- Job: lines the open end of a lamp tube where a cloth-covered cord of 6 mm comes out and bends away freely, and keeps a sliding clamp from running off the tube.
- The tube is 13 mm outside and tapped M10 x 1, 16 mm deep.
- One clamp has a 13.05 mm bore, eased to 13.8 mm at top and bottom. Another grips the tube in vee grooves.
- A clamp may be pushed against it by hand, with up to 9 N of lamp behind it.
- It is screwed in with the cord already through it, by fingers, without marking the polish.
- Visible, bare, next to brass tube. Dry rooms.
- Two per lamp: 1,200 a year.

It has to stop a bore that is 13.8 mm at its widest, so the head is 14.5 mm across. That is 0.75 mm proud of the tube all round, enough to catch the clamp yet hardly wider than the tube.

The cord sets the inside: a 7 mm bore with a mouth rounded to 2 mm, so that the cloth bends over a curve and not an edge. The thread is M10 x 1 and 8 mm long, with a relief under the head so that the head seats flat on the tube. At the relief 0.8 mm of wall is left round the bore.

The head is 2.5 mm thick with its outer edge rounded to 1 mm. A fine knurl on the rim gives fingers a hold, so no spanner flats are needed. All of it is turned from C360 bar, which cuts cleanly in small threads.

CAD program (CadQuery, mm):

```python
"""Cord bushing. Its head stands proud of the tube and stops the clamp."""

import cadquery as cq

FINE = 1  # pitch of all lamp threads
NIPPLE_D, NIPPLE_L, NIPPLE_BORE = 10, 8, 7  # M10 x 1 lamp thread
RELIEF_W = 2
RELIEF_DEPTH = 0.7
BUSHING_D, BUSHING_H, BUSHING_R, BELL_R = 14.5, 2.5, 1, 2


def turned(*outline):
    """A solid of revolution about z, from (radius, z) corners."""
    return cq.Workplane("XZ").polyline(outline).close().revolve(360, (0, 0, 0), (0, 1, 0))


def threaded_end(d, length, pitch=FINE):
    """A male thread that hangs from a shoulder at z = 0, with its relief and chamfer."""
    r, width, depth = d / 2, RELIEF_W * pitch, RELIEF_DEPTH * pitch
    return turned((0, 0), (r - depth, 0), (r - depth, -width), (r, -width), (r, depth - length), (r - depth, -length), (0, -length))


result = (
    cq.Workplane("XY")
    .circle(BUSHING_D / 2)
    .extrude(BUSHING_H)  # a fine knurl on the rim lets fingers screw it home over the cord
    .faces(">Z")
    .edges()
    .fillet(BUSHING_R)
    .union(threaded_end(NIPPLE_D, NIPPLE_L))
    .faces(">Z")
    .workplane()
    .hole(NIPPLE_BORE)
    .faces(">Z")
    .edges(cq.selectors.RadiusNthSelector(0))
    .fillet(BELL_R)
)
```
